Two roller guide bars must stay together as a unit before they go into a gripper body. This piece joins them and separates the fingers from the cam above. z = 0 is the bars' upper face, centred between them; x is the finger travel.

- Bars: 41 mm over both. M2 threads at (±21.2, ±18.2) take screws with heads 3.8 wide and 2 high. Two 3 mm dowels at (±12, 16) stand 1.6 mm up.
- Body pocket: 69 × 41, corners R6, 7 deep, undercut to 52 mm in diameter from z 2 to its roof, where the cam swings. Four M4 screws at (±28, ±16) clamp bars and holder to its roof.
- Cam: 51.2 mm in diameter, 4 thick, underside at z 2.5.
- Finger posts: 6.4 mm in diameter, rising to z 2.2, travelling from x 12.5 to 21.5 on both sides.

It holds 100 N of sideways preload between the bars until the M4 screws are tight. Condensate possible; 1,500 a year.

The bars take their level from this plate, so its seat must be flat. I mill it from 303 stainless, which needs no protection from condensate, and grind the seat.

It fills the pocket with 0.1 mm of play: 68.9 × 40.9 × 7 mm. Full height is needed only at the ends, where the M4 screws clamp through it. Between them the floor is 2 mm thick, 0.5 mm below the cam. A 52 mm round recess clears the cam, and a 46.8 mm long bay adds room in its corners for the M2 heads.

That bay is a compromise. The heads clear the cam's sweep by 0.44 mm, and 2.4 mm of wall remains beside each M4 hole.

Two slots, 7 mm wide, pass the posts with 0.3 mm at each side. The dowel holes are reamed to 3.02 mm for 1.6 mm and continue smaller, so a loose dowel cannot rise into the cam.

CAD program (CadQuery, mm):

```python
"""Guide holder. Carries the bars and covers the cam. Origin: the middle of the underside, which bears on the bars."""

import cadquery as cq

REAM_STOCK, REAM_RUN_OUT = 0.2, 0.6
LEAD = 0.3
CLOSE_SLIP = 0.02
GAP_CLOSED, STROKE = 19, 9
DRIVE_X = 3
POST_D = 6.4
GUIDE_W = 41
GUIDE_SCREW_X = 28
GUIDE_SCREW_Y = 16
GUIDE_HOLE_D = 4.4
HOLDER_SCREW_X = 21.2
HOLDER_SCREW_Y = 18.2
HOLDER_HOLE_D = 2.4
HOLDER_HEAD_ROOM = 4.4
BAR_DOWEL_D, BAR_DOWEL_L, BAR_DOWEL_X, BAR_DOWEL_SEAT = 3, 6, 12, 4.4  # ISO 8734 3 m6 x 6, in the rear bar
HOLDER_DOWEL_DEPTH = BAR_DOWEL_L - BAR_DOWEL_SEAT  # the step at the end of the reamed length keeps the dowel off the cam
HOLDER_L, HOLDER_H, HOLDER_R, HOLDER_FLOOR, HOLDER_PLAY = 69, 7, 6, 2, 0.1
HOLDER_BAY_L = 2 * HOLDER_SCREW_X + HOLDER_HEAD_ROOM  # just clears the heads, and leaves a full wall beside the guide screws
HOLDER_LEAD = 0.8  # on the edges that enter the body first
POST_SLOT_W = POST_D + 0.6
CAM_ROOM_D = 52
CAM_START = GAP_CLOSED / 2 + DRIVE_X  # a post's distance from the middle with the fingers closed


def corners(x, y):
    return [(x, y), (-x, y), (-x, -y), (x, -y)]


GUIDE_SPOTS = corners(GUIDE_SCREW_X, GUIDE_SCREW_Y)
HOLDER_SPOTS = corners(HOLDER_SCREW_X, HOLDER_SCREW_Y)
BAR_DOWEL_SPOTS = corners(BAR_DOWEL_X, GUIDE_SCREW_Y)[:2]


def reamed_holes(body, spots, d, depth, lead=LEAD):
    return (
        body.pushPoints(spots)
        .cskHole(d, d + 2 * lead, 90, depth)
        .pushPoints(spots)
        .hole(round(d - REAM_STOCK, 1), depth + REAM_RUN_OUT)
    )


def mouths(face):
    """The edges of all holes and slots in a face."""
    return [edge for wire in face.innerWires() for edge in wire.Edges()]


holder = (
    cq.Workplane("XY")
    .box(HOLDER_L - HOLDER_PLAY, GUIDE_W - HOLDER_PLAY, HOLDER_H, centered=(True, True, False))
    .edges("|Z")
    .fillet(HOLDER_R)
    .faces(">Z")
    .edges()
    .chamfer(HOLDER_LEAD)
)

# room for the cam, and in its corners for the heads of the holder screws
floor = cq.Workplane("XY", origin=(0, 0, HOLDER_FLOOR))
holder = holder.cut(floor.circle(CAM_ROOM_D / 2).extrude(HOLDER_H))
floor = cq.Workplane("XY", origin=(0, 0, HOLDER_FLOOR))
holder = holder.cut(floor.rect(HOLDER_BAY_L, GUIDE_W).extrude(HOLDER_H))

slot_x = CAM_START + STROKE / 2
slots = (
    cq.Workplane("XY")
    .pushPoints([(slot_x, 0), (-slot_x, 0)])
    .slot2D(STROKE + POST_SLOT_W, POST_SLOT_W)
    .extrude(HOLDER_FLOOR)
)
holder = holder.cut(slots)
holder = holder.newObject(mouths(holder.faces("<Z").val())).chamfer(LEAD)

# all holes start at the underside
underside = cq.Workplane(cq.Plane(origin=(0, 0, 0), xDir=(-1, 0, 0), normal=(0, 0, -1)))
holder = reamed_holes(
    holder.copyWorkplane(underside), BAR_DOWEL_SPOTS, BAR_DOWEL_D + CLOSE_SLIP, HOLDER_DOWEL_DEPTH
)
holder = holder.pushPoints(GUIDE_SPOTS).hole(GUIDE_HOLE_D)
holder = holder.pushPoints(HOLDER_SPOTS).hole(HOLDER_HOLE_D)

result = holder
```
